- Last shaft of the drive that spins a robot's tool flange: from a mitre gear to a reducer's input.
- Datum: the point where the mitre gears' axes cross; distances along the shaft.
- Mitre gear: bore 15 mm, 5 mm keyway, from 14 to 32 mm; 20 teeth, module 2, 9 mm wide.
- Ball bearing 15 x 32 x 9, from 42 to 51 mm.
- Reducer's input sleeve: bore 15 mm, 5 mm keyway, from 118.5 to 153 mm; the reducer's own bearings carry it.
- Loose spacers fill the gaps. At each end a 19 mm washer with an M5 countersunk screw must pull the whole stack together.
- Peak torque 6.5 N m at up to about 1,400 rpm, in grease.
- 200 a year.

Every bore on the shaft is 15 mm and spacers set the distances, so it needs no shoulders. It is sawn from hardened, ground 15 mm bar; only the ends, threads and two keyseats are machined.

It runs from 14.5 to 152.5 mm, half a millimetre short of the stack at each end, so the washers press on gear and sleeve and not on the shaft. Each end has an M5 thread, 9 mm deep.

The keyseats take 5 x 5 x 16 keys, 3 mm deep. At peak torque a key sees 6.5 / 0.0075 = 870 N on 2 x 11 mm of flank, about 39 MPa.

The mitre gear overhangs its bearing. Its tangential force of about 390 N, 30 mm out, bends the shaft with 11.5 N m: 35 MPa at the bearing, low for hardened steel.

CAD program (build123d, mm):

```python
"""Quill shaft."""

import math
from typing import NamedTuple
from build123d import *

LEAD = 0.5  # lead-in chamfer
RAMP = (1.5, 4)  # the 20 degree cone that leads a lip onto its land: radial, axial
CORD = 2
SQUEEZED = 0.8
RING_ROOM = SQUEEZED * CORD
POINT = 140
METRIC = {3: (0.5, 3.4, 6.5, 5.5, 2.5), 4: (0.7, 4.5, 8, 7, 3), 5: (0.8, 5.5, 9.5, 8.5, 4), 6: (1, 6.6, 11, 10, 5),
          8: (1.25, 9, 14, 13, 6), 10: (1.5, 11, 17.5, 16, 8), 12: (1.75, 13.5, 19, 18, 10)}
RC_INPUT = (6, 40.5)
R6_X = -159
MITRE_FRONT = 14
SHAFT_D = 15
SHORT = 0.5
CAP_T = 4
KEY_S = (5, 5, 16)
SHAFT_KEYWAY = {4: 2.5, 5: 3, 6: 3.5, 8: 4, 10: 5}  # depth in the shaft, by the key's width
WAYS = {"+X": (1, 0, 0), "-X": (-1, 0, 0), "+Y": (0, 1, 0), "-Y": (0, -1, 0), "+Z": (0, 0, 1), "-Z": (0, 0, -1)}


def frame(at, way):
    """The plane at a point whose normal is way; its first axis is x, or y on a face across x."""
    return Plane(origin=at, x_dir=(0, 1, 0) if way[1] == "X" else (1, 0, 0), z_dir=WAYS[way])


def place(at, way="+Z", spin=0):
    return frame(at, way).location * Rot(0, 0, spin)


def point(axis, level, u, v):
    """A point at a level on an axis; u, v are the other two coordinates in the order x, y, z."""
    return {"X": (level, u, v), "Y": (u, level, v), "Z": (u, v, level)}[axis[-1]]


def corners(points):
    """For each corner (u, v, radius) of a closed outline: where its arc begins, its middle, where it ends."""
    found = []
    for before, here, after in zip(points[-1:] + points[:-1], points, points[1:] + points[:1]):
        p, radius = Vector(*here[:2]), here[2] if len(here) > 2 else 0
        a, b = (Vector(*before[:2]) - p).normalized(), (Vector(*after[:2]) - p).normalized()
        half = math.radians(a.get_angle(b)) / 2
        if not radius or half > 1.565:
            found.append((p, None, p))
        else:
            leg = radius / math.tan(half)
            found.append((p + a * leg, p + (a + b).normalized() * (radius / math.sin(half) - radius), p + b * leg))
    return found


def outline(points):
    """A closed line on the XY plane through (u, v) or (u, v, corner radius)."""
    arcs, edges = corners(list(points)), []
    for (start, middle, end), following in zip(arcs, arcs[1:] + arcs[:1]):
        if middle is not None:
            edges.append(Edge.make_three_point_arc(start, middle, end))
        if (following[0] - end).length > 1e-6:
            edges.append(Edge.make_line(end, following[0]))
    return Wire(edges)


def oblong(w, h, r=None, centre=(0, 0)):
    """Corners of a rectangle with round corners; without r, of a slot or a circle."""
    r = min(w, h) / 2 if r is None else r
    return [(centre[0] + i * w / 2, centre[1] + j * h / 2, r) for i, j in ((1, 1), (-1, 1), (-1, -1), (1, -1))]


def sketch(axis, level, points):
    plane = {"X": Plane.YZ.offset(level), "Y": Plane.XZ.offset(-level), "Z": Plane.XY.offset(level)}[axis[-1]]
    return plane * Face(outline(points))


def inset(points, by):
    """The outline with every side moved inward."""
    points = list(points)
    trio = list(zip(points[-1:] + points[:-1], points, points[1:] + points[:1]))
    sense = math.copysign(1, sum(a[0] * b[1] - a[1] * b[0] for a, b, _ in trio))
    moved = []
    for before, here, after in trio:
        a, b = (Vector(*here[:2]) - Vector(*before[:2])).normalized(), (Vector(*after[:2]) - Vector(*here[:2])).normalized()
        shift = Vector(-a.Y - b.Y, a.X + b.X) * (sense * by / (1 + a.dot(b)))
        radius = max(here[2] - by * math.copysign(1, sense * a.cross(b).Z), 0.5) if len(here) > 2 and here[2] else 0
        moved.append((here[0] + shift.X, here[1] + shift.Y, radius))
    return moved


def slab(axis, start, end, points, draft=0.0, mode=Mode.ADD):
    """An outline drawn from one level to another; with draft it narrows on the way."""
    if draft:
        return loft([sketch(axis, start, points), sketch(axis, end, inset(points, abs(end - start) * math.tan(math.radians(draft))))], ruled=True, mode=mode)
    return extrude(sketch(axis, start, points), amount=abs(end - start), dir=Vector(WAYS["+" + axis[-1]]) * math.copysign(1, end - start), mode=mode)


def turned(profile, axis="Z", centre=(0, 0), mode=Mode.ADD):
    """A profile (radius, level, corner radius) revolved about an axis."""
    at = frame(point(axis, 0, *centre), "+" + axis[-1])
    return revolve(at * (Plane.XZ * Face(outline(profile))), axis=Axis(at.origin, at.z_dir), mode=mode)


class Round(NamedTuple):
    """A turned shape along z: from start, each (diameter, up to z) outside and inside."""
    start: float
    outer: list
    inner: list = []
    lead: float = LEAD
    ramp: float = None  # the z of an outer edge that a seal's lip passes


def contour(part, inside=False):
    """The outside or the bore of a turned shape as (radius, z), with its edges chamfered."""
    steps, way, z, found = part.inner if inside else part.outer, -1 if inside else 1, part.start, []
    for k, (d, end) in enumerate(steps):
        r = d / 2
        drops = [way * (d - steps[j][0]) / 2 if 0 <= j < len(steps) else 9 for j in (k - 1, k + 1)]
        low, high = (part.lead if drop > 1.9 * part.lead and end - z > 2.1 * part.lead else 0 for drop in drops)
        before, after = (RAMP if at == part.ramp and not inside else (lead, lead) for at, lead in ((z, low), (end, high)))
        found += [(r - way * before[0], z), (r, z + before[1])] if low else [(r, z)]
        found += [(r, end - after[1]), (r - way * after[0], end)] if high else [(r, end)]
        z = end
    return found


def lathe(part, mode=Mode.ADD):
    return turned(contour(part) + (contour(part, True) or [(0, part.start), (0, part.outer[-1][1])])[::-1], mode=mode)


class Holes(NamedTuple):
    """Drilled holes whose mouths lie at spots on a face that looks along way."""
    way: str
    spots: list
    d: float
    depth: float
    through: bool = False
    tap: float = 0
    thread: float = 0  # its length
    pitch: float = 0
    sink: tuple = ()  # counterbore: diameter, depth
    ream: bool = False
    tip: float = POINT


class Pocket(NamedTuple):
    """A milled recess, bore or face, w by h, from at downward; band: only so much inside its outline is metal."""
    way: str
    at: tuple
    w: float
    h: float
    r: float
    depth: float
    band: float = 0
    fit: bool = False
    lead: float = 0
    free: bool = False  # a face: the cutter may run out over its outline


class BackFace(NamedTuple):
    """A ring-shaped face that looks away from the spindle, cut by a disc cutter; at lies on it."""
    way: str
    at: tuple
    inner: float
    outer: float
    width: float
    inside: bool = False  # reached through the bore
    lead: float = 0  # a seat that opens away from the spindle has a chamfer there


class Groove(NamedTuple):
    """The groove of an O-ring in a face."""
    way: str
    at: tuple
    inner: float
    outer: float
    depth: float = RING_ROOM


def tapped(way, spots, size, length, through=False, pitch=0):
    pitch = pitch or METRIC[size][0]
    return Holes(way, spots, round(size - pitch, 1), through or length + 3 * pitch, bool(through), size, length, pitch)


def clearance(way, spots, size, depth, sink=0):
    return Holes(way, spots, METRIC[size][1], depth, True, sink=(METRIC[size][2], sink) if sink else ())


def cutter(cut):
    """What one cut takes away, with its mouth at the origin and the tool coming from +z."""
    with BuildPart() as tool:
        if isinstance(cut, Holes):
            r, steps = cut.d / 2, []
            if cut.sink:
                steps += [(cut.sink[0] / 2, 0), (cut.sink[0] / 2, -cut.sink[1])]
            if cut.tap:
                steps += [(cut.tap / 2, steps[-1][1] if steps else 0), (cut.tap / 2, -cut.thread)]
            if cut.thread < cut.depth:
                steps += [(r, steps[-1][1] if steps else 0), (r, -cut.depth)]
            turned([(0, 0), *steps, (0, -cut.depth - (0 if cut.through else r / math.tan(math.radians(cut.tip / 2))))])
        elif isinstance(cut, (BackFace, Groove)):
            depth, lead = (cut.depth, 0) if isinstance(cut, Groove) else (cut.width, cut.lead)
            mouth = [(cut.outer / 2, lead - depth)] * bool(lead) + [(cut.outer / 2 + lead, -depth)]
            turned([(cut.inner / 2, 0), (cut.outer / 2, 0), *mouth, (cut.inner / 2, -depth)])
        elif cut.w == cut.h == 2 * cut.r:
            mouth = [(cut.r + cut.lead, 0), (cut.r, -cut.lead)] if cut.lead else [(cut.r, 0)]
            turned([(0, 0), *mouth, (cut.r, -cut.depth), (0, -cut.depth)])
        else:
            slab("Z", 0, -cut.depth, oblong(cut.w, cut.h, cut.r))
    return tool.part


def machine(cuts):
    """Takes the cuts out of the part that is being built."""
    tools = [(cut, cutter(cut)) for cut in cuts]
    for cut, tool in tools:
        if not isinstance(cut, Holes):
            add(place(cut.at, cut.way) * tool, mode=Mode.SUBTRACT)
    if drills := [place(at, cut.way) * tool for cut, tool in tools if isinstance(cut, Holes) for at in cut.spots]:
        add(drills, mode=Mode.SUBTRACT)


def keyseat(d, key, z):
    """The seat of a DIN 6885 A key on the +x side of a shaft along z."""
    depth = SHAFT_KEYWAY[key[0]]
    return Pocket("+X", (d / 2, 0, z), key[0], key[2], key[0] / 2, depth, fit=True)


class Cap(NamedTuple):
    """A washer on a shaft's end, and its countersunk screw."""
    d: float
    thickness: float
    screw: int
    length: int

    @property
    def shape(self):
        return Round(0, [(self.d, self.thickness)], lead=0.3)

    @property
    def hole(self):
        return clearance("+Z", [(0, 0, self.thickness)], self.screw, self.thickness)


END_CAP = Cap(19, CAP_T, 5, 12)


class Shaft(NamedTuple):
    """A ground shaft along z, tapped at both ends, with keys at these z; beyond its two shoulders, if it has any, it is turned down."""
    start: float
    end: float
    keys: tuple
    shoulders: tuple = ()
    seat: float = SHAFT_D
    key: tuple = KEY_S
    cap: Cap = END_CAP

    @property
    def shape(self):
        return Round(self.start, [*zip((self.seat, SHAFT_D), self.shoulders), (self.seat, self.end)], lead=0.3)

    @property
    def cuts(self):
        return [tapped("-Z", [(0, 0, self.start)], self.cap.screw, 9), tapped("+Z", [(0, 0, self.end)], self.cap.screw, 9), *[keyseat(self.seat, self.key, z) for z in self.keys]]


KEY_IN = 2 + KEY_S[2] / 2  # from a gear's outer face to the middle of its key
MITRE_KEY = MITRE_FRONT + KEY_IN
QUILL_END = -R6_X - RC_INPUT[0]
QUILL_SHAFT = Shaft(MITRE_FRONT + SHORT, QUILL_END - SHORT, (MITRE_KEY, -R6_X - 28))
shape = QUILL_SHAFT.shape
cuts = QUILL_SHAFT.cuts

with BuildPart() as piece:
    lathe(shape)
    machine(cuts)

result = piece.part
```
